The right rear side of an indoor vehicle needs a coloured skin over its steel wall. Lengths are from the wheel axle, heights from the floor.
- Body outline: straight, 335 mm from the centre line, to 292 mm behind the axle; then a corner of 160 mm radius. The wall's outer face is 4 mm inside it.
- Extent: from a seam above the axle to a seam 50° round the corner, between heights of 108 and 232 mm. The next panels' edges lie 0.4 mm beyond each seam's middle. Both are ABS too: the front one is screwed on 145 mm ahead of the axle, and the rear one runs 590 mm round the tail, to the same seam on the left.
- Wheel arch: 105 mm radius about an axle 90 mm up.
- A removable hatch covers what is more than 188.6 mm behind the axle and above 133.6 mm.
- The wall has M4 nuts 121 mm up: one 145 mm behind the axle, one 17° round the corner.
- Temperature changes by up to 30 °C.
- 300 a year.

The panel curves one way only, so flat 4 mm ABS sheet is enough: cut on a router, since a laser melts the edge and makes poisonous fumes, with its tail then bent hot over a form. It needs no mould, and the colour goes right through, so scratches show less than on paint.

ABS grows more than steel. Over about 430 mm and 30 °C the difference is roughly 1 mm. Between the screws, 194 mm apart, it is 0.45 mm. Two round 4.5 mm holes have 0.5 mm of play in all, so with holes only slightly out of place the panel would buckle. Both screws therefore pass slots, 24 mm long and 5 mm high, and the panel slides along the wall. Each end stops 0.9 mm short of its seam's middle, so with the next panels' 0.4 mm the two seams have 2.6 mm. In a rise of the full 30 °C this panel grows by 1 mm, the rear one by 0.7 mm toward it and the front one by 0.3 mm, 2.0 mm in all. With ends only 0.4 mm short, like the next panels', the seams would have 1.6 mm: they would shut, and the panels would press on each other.

The hatch opening starts 187 mm behind the axle and 132 mm up, which leaves a 1.6 mm gap. A 4 mm cutter leaves a 2 mm radius in its inner corner, which still clears the hatch. Below it, a strip 24 mm high carries on round the corner, and the second screw holds it there. The arch is cut to 105 mm radius, in line with the wall's.

The part in OpenSCAD (millimetres):

```openscad
// Right panel.

$fn = 360;

eps = 0.01;
PANEL = 4;
CLEAR_M4 = 4.5;
END_R = 500;  // the ends are arcs about the turning centre
HALF_WIDTH = 335;
CORNER_R = 160;
ROLL_FLAT = 6;  // straight between two rolled arcs
END_ANGLE = asin((HALF_WIDTH - CORNER_R) / norm([END_R - CORNER_R, ROLL_FLAT]))
    - atan2(ROLL_FLAT, END_R - CORNER_R);
CORNER = [(END_R - CORNER_R) * cos(END_ANGLE) - ROLL_FLAT * sin(END_ANGLE), HALF_WIDTH - CORNER_R];
PANEL_Z = 108;
WALL_TOP = 232;
BUMPER_OUT = 16;
ARCH_R = 105;
END_GAP = 0.9;  // from a seam's middle to this panel's end, since the next panels grow toward it too
PANEL_END = 140;
PANEL_SCREW_X = 145;
PANEL_SCREW_Z = 121;
PANEL_SCREW_ANGLE = 107;
PANEL_SLOT = 24;
HATCH_X = -187;
HATCH_Z = 132;
WHEEL_R = 90;

// The flank and its rounded corners, inset all round.
module plan(inset) {
    hull()
        for (s = [1, -1])
            translate([s * CORNER[0], -CORNER[1]])
                circle(CORNER_R - inset);
}

// The stretch from the middle seam to the seam across the rear corner.
module panel_span() {
    intersection() {
        translate([-END_R, -END_R])
            square([END_R - END_GAP, END_R - CORNER[1]]);
        translate(-CORNER)
            rotate(-PANEL_END)
                translate([-END_R, END_GAP])
                    square([2 * END_R, END_R]);
    }
}

module wall() {
    translate([0, 0, PANEL_Z])
        linear_extrude(WALL_TOP - PANEL_Z)
            intersection() {
                difference() {
                    plan(0);
                    plan(PANEL);
                }
                panel_span();
            }
}

module arch() {
    translate([0, 0, WHEEL_R])
        rotate([90, 0, 0])
            cylinder(r = ARCH_R, h = 2 * (HALF_WIDTH + 2 * BUMPER_OUT), center = true);
}

// Slots let the ABS grow against the steel wall.
module screw_slot() {
    d = CLEAR_M4 + 0.5;
    hull()
        for (s = [1, -1])
            translate([s * (PANEL_SLOT - d) / 2, 0, 0])
                cylinder(d = d, h = 4 * PANEL, center = true);
}

module screw_slots() {
    translate([-PANEL_SCREW_X, -HALF_WIDTH, PANEL_SCREW_Z])
        rotate([90, 0, 0])
            screw_slot();
    translate([-CORNER[0], -CORNER[1], PANEL_SCREW_Z])
        rotate(-PANEL_SCREW_ANGLE)
            translate([CORNER_R, 0, 0])
                rotate([90, 0, 90])
                    screw_slot();
}

module hatch() {
    translate([HATCH_X - END_R, -END_R, HATCH_Z])
        cube([END_R, 2 * END_R, WALL_TOP - HATCH_Z + eps]);
}

difference() {
    wall();
    arch();
    screw_slots();
    hatch();
}
```
